Each corner of a delivery robot stands on a bought swivel castor. This part bolts the castor to the chassis and shields the electronics beside it from what the wheels throw up. All four corners should take the same part, 1,200 a year.

Datum: the castor's swivel axis, heights from the floor.

- Castor plate 70 x 70 mm, top at 142 mm, four M8 on a 54 mm square.
- Upward load up to 1,470 N, acting where the wheels stand: 28 mm from the axis, on whichever side they trail.
- The wheels sweep a radius of 70 mm.
- The chassis floor's top face is at 62 mm, on the inboard side.
- A 3 mm upright gusset runs lengthwise over the pad, 13 mm outboard of the axis. It is welded to the pad's top and to the side rail above.
- The shell's rounded corner is outboard: an inside radius of about 85 mm, centred 6.5 mm nearer the robot's middle lengthwise and 6 mm nearer it across.
- At the rear corners a 25 mm rubber stop strikes from below, 52 mm from the axis toward the robot's middle.

One bent plate can be both bracket and shield. I laser cut it from 5 mm S235 and bend it once to an angle. The flat part takes the castor on four 9 mm holes, and the flange drops 80 mm to stand on the floor plate, where it is welded. The flange's inner face is 79 mm from the swivel axis, 9 mm clear of the wheels' sweep.

The gusset takes most of the castor's load up into the side rail, and the pad must not be used without it. On the flange alone, with the wheels trailing outboard, 1,470 N at 81.5 + 28 = 109.5 mm would make 161 N m, or 276 MPa in the 140 x 5 mm section, and S235 yields at 235 MPa. Between gusset and flange, 94.5 mm apart, the load is worst with the wheels trailing inboard, 41 mm from the gusset and 53.5 mm from the flange. It makes 1,470 x 41 x 53.5 / 94.5 = 34,100 N mm, or 67 MPa in the 122 mm of width that two bolt holes leave there.

The pad is 140 mm long, twice the castor's plate. The extra length shields the wheel's full swing, and it gives the rubber stop a landing: the stop covers 39.5 to 64.5 mm from the axis, between the castor plate's edge at 35 and the pad's end at 70.

A square outer corner would lie 88 mm from the centre of the shell's 85 mm radius and foul it. Both outer corners are therefore cut off by 32 mm. Cutting both keeps the pad symmetrical, so one part serves all four places.

CAD program (CadQuery, mm):

```python
"""Castor pad. A hood over a castor, with y pointing outward: its flange stands on the floor plate and shields the electronics.
The origin lies on the swivel axis, at the pad's underside, 142 mm above the floor."""

import cadquery as cq

FLOOR_Z = 59
FLOOR_T = 3
FLOOR_TOP = FLOOR_Z + FLOOR_T
PAD_T, PAD_W, HOOD_L, HOOD_REACH = 5, 76, 140, 79
CASTOR_H = 142
CASTOR_PITCH = 54
CLEAR = {2.5: 2.9, 3: 3.4, 4: 4.5, 5: 5.5, 8: 9, 10: 11}

# The section of the bent sheet; the inner bend radius equals the thickness
section = (
    cq.Workplane("YZ")
    .moveTo(-HOOD_REACH, FLOOR_TOP - CASTOR_H)
    .lineTo(-HOOD_REACH, -PAD_T)
    .tangentArcPoint((PAD_T, PAD_T))
    .lineTo(PAD_W / 2, 0)
    .lineTo(PAD_W / 2, PAD_T)
    .lineTo(-HOOD_REACH + PAD_T, PAD_T)
    .tangentArcPoint((-2 * PAD_T, -2 * PAD_T))
    .lineTo(-HOOD_REACH - PAD_T, FLOOR_TOP - CASTOR_H)
    .close()
)

pad = (
    section.extrude(HOOD_L / 2, both=True)
    .edges("|Z and >Y")
    .chamfer((HOOD_L - PAD_W) / 2)
    .faces(">Z")
    .workplane(origin=(0, 0, 0))
    .rarray(CASTOR_PITCH, CASTOR_PITCH, 2, 2)
    .hole(CLEAR[8], PAD_T)
)

result = pad
```
